- Guards people's heads from the slanting middle length of a cranked pipe, which passes 1.6 to 1.8 m above the floor.
- Pipe: 76.1 mm outside. The slant's axis is 212 mm long between two knees; at each knee the pipe turns 45°, both times the same way in one plane.
- This piece covers the inside of the bends. A second guard covers the outside, and the two must close all round the pipe.
- The guards before and after are 110 mm square outside, and meet this one on the planes that halve each knee.
- It stays on for good, and is pushed on from the side after the pipe is welded.
- 60 a year.

A closed sleeve cannot pass the knees once the pipe is welded, so the guard is split along its length into two angles. Each is a stock foam angle, which needs only two saw cuts and no mould.

The angle is 17 mm thick: 76.1 + 2 x 17 = 110 mm, flush with its neighbours. One leg is 110 mm wide and the other 93. Each angle's long leg covers the edge of the other's short one, so the pair closes into a square with no open corner. The round pipe touches the middle of each face, and glue joins the guard to its neighbours.

Both ends are mitred at 22.5°, half of each knee. As this is the inside of both bends, the short leg is only 167 mm long on its outer face. The side leg grows to 258 mm at its free edge.

CAD program (CadQuery, mm):

```python
"""Inner slant pad."""

import math
import cadquery as cq

PIPE_D = 76.1
CRANK_SLANT = 150
CRANK_PAD_T = 17
MITRE = 22.5

length, side = CRANK_SLANT * math.sqrt(2), PIPE_D / 2
rim = side + CRANK_PAD_T
lean = PIPE_D * math.tan(math.radians(MITRE))

# A length of the crank along x, mitred at its ends
mitred = (
    cq.Workplane("XZ")
    .polyline([(lean, -PIPE_D), (length - lean, -PIPE_D), (length + lean, PIPE_D), (-lean, PIPE_D)])
    .close()
    .extrude(PIPE_D, both=True)
)

result = (
    cq.Workplane("YZ")
    .polyline([(-rim, -rim), (side, -rim), (side, -side), (-side, -side), (-side, rim), (-rim, rim)])
    .close()
    .extrude(length + PIPE_D, both=True)
    .intersect(mitred)
)
```
